Five leads run down a mast on a travelling carriage: two of 8 mm, and one each of 7, 5 and 3 mm. They need a guide that keeps them straight and stops them rubbing on the mast. The mast is a 30 mm square slot profile; the face to use has one slot along its middle that takes M6 nuts. Measured up from the mast's foot, all five leads are vertical between 69 and 298 mm, and the guide must stay within that. The mast's other three faces are free from 60 to 280 mm up. Leads already have their plugs on, so they can't be threaded through. The only loads are their own weight and gentle starts and stops. We build 20 a year.

Plugs on the leads rule out a closed tube, so the guide is an open channel with its back on the mast. The leads are laid in from the side. Left open, that side would let them spring or swing out when the carriage starts or stops, so two cable ties go round duct and mast together once the leads are in, 50 mm from each end of the duct. It is 170 mm round, so ties 250 mm long will do, and they bear on the legs' edges without pinching the leads. The ties sit 119 to 123 and 244 to 248 mm above the mast's foot, where its other three faces are free.

I use 6063 channel, 30 mm wide to match the mast's face, with 25 mm legs and 2 mm walls. Inside it is 26 x 23 mm. The four thicker leads lie two by two in about 16 x 16 mm, and the thin one goes beside them. It is sawn to 225 mm, which covers most of the straight run and stays clear of the bends at both ends. Folding sheet would give the same shape with more work.

Two 6.6 mm holes in the middle of the back, 20 mm from each end, take low-headed M6 screws into the slot. With hardly any load, two screws in one line are enough, and the slot lets the duct be shifted up or down before tightening. Its lower end must sit 69 to 73 mm above the mast's foot to keep clear of both bends.

CAD program (CadQuery, mm):

```python
"""Cable duct. z = 0 is its lower end, 69 mm above the mast's foot; x = 0 lies on the mast's face."""

import cadquery as cq

CLEARANCE = {3: 3.4, 4: 4.5, 5: 5.5, 6: 6.6, 8: 9}
CELL = 30
DUCT = 225
DUCT_LEG = 25
DUCT_WALL = 2

DUCT_HOLES = [(0, 20), (0, DUCT - 20)]

# Two cable ties round duct and mast, 50 from each end, close the open side once the leads are in.
DUCT_SECTION = [(0, -CELL / 2), (DUCT_LEG, -CELL / 2), (DUCT_LEG, DUCT_WALL - CELL / 2), (DUCT_WALL, DUCT_WALL - CELL / 2),
                (DUCT_WALL, CELL / 2 - DUCT_WALL), (DUCT_LEG, CELL / 2 - DUCT_WALL), (DUCT_LEG, CELL / 2), (0, CELL / 2)]

holes = cq.Workplane("YZ").pushPoints(DUCT_HOLES).circle(CLEARANCE[6] / 2).extrude(DUCT_WALL)
duct = cq.Workplane("XY").polyline(DUCT_SECTION).close().extrude(DUCT).cut(holes)

result = duct
```
